Two of these hold the front edge of a computer board inside an aircraft, where no screwdriver reaches that edge; the rear edge is screwed down afterwards. Each stands on a 2 mm tray over an M2 screw that comes from below, and a 2.8 mm hole in the tray, 4.8 mm behind the screw, can keep it from turning. With the screw's axis at the tray's top as datum, the board's underside is 25 mm up, its front edge is 4 mm ahead, and it is 1.6 mm thick. That edge is straight up to 0.2 mm from the screw's axis, on the side toward the aircraft's middle; there the board's 2.5 mm corner radius begins. It must go in at a slant of about 25° and then swing down. A foam pad, 6 × 7 mm and 2 mm thick, is to be squeezed by 0.7 mm under the board. A power board lies between the two posts, 5 to 6.6 mm above the tray, with its edge 3.2 mm from the screw's axis. If the aircraft stops hard, the 84 g computer pushes each post forward with up to 25 N. Yearly need: 200.

With no room for a screw at the front, the post becomes a hook: the board's edge slides under a lip and swings down onto foam, which presses it up against the lip. The shelf is at 23.7 mm, then 1.3 mm of squeezed foam and 1.6 mm of board bring the lip's underside to 26.6 mm. 

In a hard stop the board's edge pushes on the 1.6 mm wall ahead of it. With 25 N about 2.1 mm above the shelf, a wall 5 mm wide sees 25 MPa in bending. The board's rounded corner leaves only the wall's inner 2.3 mm in touch, so the push lies 1.35 mm off the wall's middle, and the twist adds about 10 MPa of shear. Together they count as 30 MPa, about 60% of the 48 MPa that sintered PA12 bears. Building the post on its side makes the layers run round the hook, so they are not pulled apart there.

A brass M2 insert in the foot takes the screw, and a 2.5 mm peg enters the tray's second hole. The same push tips the post about its front edge and pulls the screw with 25 × 25.8 / 6 = 108 N, still to be tested.

CAD program (CadQuery, mm):

```python
"""Computer post. The computer's front edge goes under the lip at a slant, and swings down onto a foam pad."""

import cadquery as cq

CLEAR = {1.6: 1.8, 2: 2.4, 2.5: 2.9, 3: 3.4}
INSERT_LENGTH = {2: 3, 2.5: 4, 3: 4}    # heat-set brass inserts, for a hole 1 larger than their thread
TRAY_T = 2
COMPUTER = (55, 88, 1.6)
COMPUTER_HOLES = (49.5, 80)
COMPUTER_STANDOFF = 25
POST_PEG = (4.8, 2.5)
POST_PAD, POST_PAD_Y, POST_PAD_SQUEEZE = (6, 7, 2), 2.3, 0.7      # foam holds that edge up against their lips


def insert_hole(thread, depth):
    """The seat of a heat-set insert, with room behind it for the screw's tip."""
    # The hole is the size that the insert's maker asks; the knurl, 0.5 larger, melts into it
    hole = cq.Workplane("XY", origin=(0, 0, -1)).circle((thread + 1) / 2).extrude(INSERT_LENGTH[thread] + 1)
    return hole.union(cq.Workplane("XY").circle(CLEAR[thread] / 2).extrude(depth))


seat, edge = COMPUTER_STANDOFF - POST_PAD[2] + POST_PAD_SQUEEZE, (COMPUTER_HOLES[1] - COMPUTER[1]) / 2
lip, back, end = COMPUTER_STANDOFF + COMPUTER[2], edge - 0.4, POST_PAD_Y + POST_PAD[1] / 2

post = (
    cq.Workplane("YZ")
    .polyline([(back - 1.6, 0), (1, 0), (1, seat - 5), (end, seat - 1), (end, seat), (back, seat), (back, lip), (edge + 2, lip),
               (edge + 1.2, lip + 1.8), (back - 1.6, lip + 1.8)])
    .close()
    .extrude(POST_PAD[0] / 2 - 0.5, both=True)
)
foot = cq.Workplane("XY", origin=(0, back - 1.6, 0)).box(
    7, POST_PEG[0] + 2 - (back - 1.6), 3.4, centered=(True, False, False)
)
boss = cq.Workplane("XY").circle(5 / 2).extrude(5)
peg = cq.Workplane("XY").center(0, POST_PEG[0]).circle(POST_PEG[1] / 2).extrude(-(TRAY_T - 0.2))

result = post.union(foot).union(boss).union(peg).cut(insert_hole(2, 4.2))
```
